Heights run forward from the rear end; diameters in mm.
- Carries torque and push from a drill to a screwdriver bit.
- Drill: hex 6.35 across flats, 7.2 over corners; groove root 4.8 ±0.2 at 9.5; 25 free.
- Clip: groove 5.6 x 0.8, from 25.
- Sliding body: bore 7.7 up to a stop face at 41, then 13.5; 14.65 from 51.3 to 53.1; 16 from 54.3. It moves back 3.3, until its 13 bore ring, at 58.9, meets the spindle.
- Six 4 mm balls on the bit's flats, centres at 51.8, 5.175 off the axis. They roll back 1 and move out 0.8, and mustn't fall into an empty seat.
- Bit: 7.2 over corners, rear end at 48.8, free to spin on a loose 7 mm ball behind it. A 0.5 wire ring at 56.8 holds it, and spreads to 8.2.
- 5 N m, 150 N, 2,500 rpm, dust.
- 100,000 a year.

Balls press on this piece and a drill twists it, so it is 42CrMo4, hardened to about 52 HRC. At 100,000 a year I cold-head it with the hexagon and turn only grooves, seat and running faces. The 4.7 mm groove root is the shank's thinnest section: 16 × 5,000 / (π × 4.7³) = 245 MPa.

A round 7.55 mm journal carries the body's rear bore, so that it doesn't run on the hexagon's corners. A 15.8 mm flange guides the 16 mm bore and meets the stop ring.

The ball slots are 4.1 wide and 5 long, which gives the 1 mm of roll. Their round floors open into the seat by only about 2.5 mm, so the balls stay out, and 1.0 mm of steel remains between neighbours.

The seat is 7.35 mm, with an 8.3 mm groove for the wire ring. Behind it a plain drilled pocket of 7.1 mm takes the thrust ball on its cone, with no grinding.

The part in FreeCAD (millimetres):

```python
"""Spindle."""

import FreeCAD as App
import Part
from FreeCAD import Vector
from math import cos, radians, sin, sqrt, tan

EDGE = 0.3
DRILL_POINT = 118
HEX_AF, HEX_D, HEX_FLAT = 6.35, 7.2, 30  # across flats; over the rounded corners; degrees from a corner to a flat
END_D = 5.7
END_CHAMFER = 1.2
WAIST_Z, WAIST_D, WAIST_R, WAIST_LAND = 9.5, 4.7, 2.4, 1
HEX_TOP_Z, CENTRE_D = 35.5, 2  # end of the flats, and the 60 degree centre hole
CLIP_Z = 25
CLIP_GROOVE_D = 5.6
CLIP_GROOVE_W = 0.8
TIP_Z, BIT_L = 73.8, 25
BIT_Z = TIP_Z - BIT_L
NOTCH_AT = 8
JOURNAL_D = 7.55  # keeps the body's guide off the hexagon's corners
SHOULDER_Z, ROOT_R, STEM_D = 41, 0.5, 10
HEAD_Z, HEAD_D = 47, 13.2
FLANGE_Z, FLANGE_D, FLANGE_H = 54.4, 15.8, 1.2
NOSE_Z, NOSE_D = 61, 11.5
SEAT_Z, SEAT_D = BIT_Z - 0.6, 7.35  # guides the corners of an ISO 1173 C 6.3 bit
THRUST_D, POCKET_D = 7, 7.1  # loose in a drilled pocket; too large to pass the drive balls or the bit ring
RING_GROOVE_D, RING_GROOVE_W = 8.3, 0.6
BALLS, BALL_Z, BALL_D = 6, BIT_Z + 3, 4
SLOT_W, SLOT_L = 4.1, 5
SLOT_FLOOR_R = 5.1  # middle of the round floor, whose lips keep the ball out of an empty seat
THRUST_Z = BIT_Z - THRUST_D / 2
POCKET_Z = THRUST_Z - THRUST_D / 2 / sin(radians(DRILL_POINT / 2))
DRILL_CONE = 1 / tan(radians(DRILL_POINT / 2)) / 2  # height of a drill's point over its diameter
CENTRE_H = CENTRE_D / 2 / tan(radians(30))
STEM_TOP_Z = HEAD_Z - (HEAD_D - STEM_D) / 2
FLANGE_TOP_Z = FLANGE_Z + FLANGE_H
BIT_RING_Z = BIT_Z + NOTCH_AT
SLOT_Z = BALL_Z - (SLOT_L - SLOT_W) / 2

ORIGIN = Vector(0, 0, 0)
AXIS = Vector(0, 0, 1)


def half_section(*corners):
    """A profile to revolve, from (diameter, height) corners."""
    points = [Vector(d / 2, 0, z) for d, z in corners]
    return Part.Face(Part.makePolygon(points + points[:1]))


def flats(height):
    """What lies outside the 1/4 inch hexagon."""
    corner_r = HEX_AF / 2 / cos(radians(HEX_FLAT))
    points = [Vector(corner_r * cos(radians(a)), corner_r * sin(radians(a)), 0) for a in range(0, 360, 60)]
    hexagon = Part.Face(Part.makePolygon(points + points[:1]))
    return Part.makeCylinder(HEX_D, height).cut(hexagon.extrude(Vector(0, 0, height)))


def slot_point(y, z):
    """A point on the slot's plane, from the middle of the slot."""
    return Vector(SLOT_FLOOR_R, y, SLOT_Z + z)


# straight walls on a round floor
slot_r = SLOT_W / 2
slot_end = SLOT_L / 2 - slot_r  # centre of the round end
slot_bottom, slot_top = slot_point(0, -SLOT_L / 2), slot_point(0, SLOT_L / 2)
left_bottom, left_top = slot_point(-slot_r, -slot_end), slot_point(-slot_r, slot_end)
right_bottom, right_top = slot_point(slot_r, -slot_end), slot_point(slot_r, slot_end)
slot_floor = Part.Face(Part.Wire([
    Part.Arc(slot_bottom, slot_point(-slot_r / sqrt(2), -slot_end - slot_r / sqrt(2)), left_bottom).toShape(),
    Part.LineSegment(left_bottom, left_top).toShape(),
    Part.Arc(left_top, slot_point(-slot_r / sqrt(2), slot_end + slot_r / sqrt(2)), slot_top).toShape(),
    Part.LineSegment(slot_top, slot_bottom).toShape(),
])).revolve(slot_point(0, 0), Vector(0, 0, -1), 180)
slot_walls = Part.Face(Part.Wire([
    Part.Arc(left_top, slot_top, right_top).toShape(),
    Part.LineSegment(right_top, right_bottom).toShape(),
    Part.Arc(right_bottom, slot_bottom, left_bottom).toShape(),
    Part.LineSegment(left_bottom, left_top).toShape(),
])).extrude(Vector(BALL_D, 0, 0))
slot = slot_walls.fuse(slot_floor)

roots = [(JOURNAL_D / 2, SHOULDER_Z), (HEAD_D / 2, FLANGE_Z), (NOSE_D / 2, FLANGE_TOP_Z)]
spindle = half_section(
    (0, CENTRE_H), (CENTRE_D, 0), (END_D, 0), (HEX_D, END_CHAMFER), (HEX_D, HEX_TOP_Z),
    (JOURNAL_D, HEX_TOP_Z + EDGE), (JOURNAL_D, SHOULDER_Z),
    (STEM_D - 2 * EDGE, SHOULDER_Z), (STEM_D, SHOULDER_Z + EDGE), (STEM_D, STEM_TOP_Z), (HEAD_D, HEAD_Z),
    (HEAD_D, FLANGE_Z), (FLANGE_D, FLANGE_Z), (FLANGE_D, FLANGE_TOP_Z - EDGE),
    (FLANGE_D - 2 * EDGE, FLANGE_TOP_Z), (NOSE_D, FLANGE_TOP_Z),
    (NOSE_D, NOSE_Z - EDGE), (NOSE_D - 2 * EDGE, NOSE_Z), (SEAT_D + 2 * EDGE, NOSE_Z), (SEAT_D, NOSE_Z - EDGE),
    (SEAT_D, SEAT_Z), (POCKET_D, SEAT_Z - EDGE), (POCKET_D, POCKET_Z + POCKET_D * DRILL_CONE), (0, POCKET_Z),
).revolve(ORIGIN, AXIS, 360)
root_edges = [
    e for e in spindle.Edges
    if isinstance(e.Curve, Part.Circle)
    and any(abs(e.Curve.Radius - r) < 0.01 and abs(e.Curve.Center.z - z) < 0.01 for r, z in roots)
]
spindle = spindle.makeFillet(ROOT_R, root_edges)

waist_r = WAIST_D / 2
waist_mid = waist_r + WAIST_R  # centres of the waist's arcs
waist_low, waist_high = WAIST_Z - WAIST_LAND / 2, WAIST_Z + WAIST_LAND / 2
waist_points = [
    Vector(waist_mid, 0, waist_low - WAIST_R),
    Vector(waist_r, 0, waist_low),
    Vector(waist_r, 0, waist_high),
    Vector(waist_mid, 0, waist_high + WAIST_R),
]
waist_bend = WAIST_R / sqrt(2)
waist = Part.Face(Part.Wire([
    Part.Arc(waist_points[0], Vector(waist_mid - waist_bend, 0, waist_low - waist_bend), waist_points[1]).toShape(),
    Part.LineSegment(waist_points[1], waist_points[2]).toShape(),
    Part.Arc(waist_points[2], Vector(waist_mid - waist_bend, 0, waist_high + waist_bend), waist_points[3]).toShape(),
    Part.LineSegment(waist_points[3], waist_points[0]).toShape(),
])).revolve(ORIGIN, AXIS, 360)
clip_groove = Part.makeCylinder(HEX_D, CLIP_GROOVE_W, Vector(0, 0, CLIP_Z)).cut(
    Part.makeCylinder(CLIP_GROOVE_D / 2, CLIP_GROOVE_W, Vector(0, 0, CLIP_Z))
)
ring_groove = Part.makeCylinder(RING_GROOVE_D / 2, RING_GROOVE_W, Vector(0, 0, BIT_RING_Z - RING_GROOVE_W / 2))
spindle = spindle.cut(waist).cut(clip_groove).cut(ring_groove).cut(flats(HEX_TOP_Z))

for i in range(BALLS):
    spindle = spindle.cut(slot.rotated(ORIGIN, AXIS, HEX_FLAT + i * 360 / BALLS))

result = spindle.removeSplitter()
Part.show(result)
```
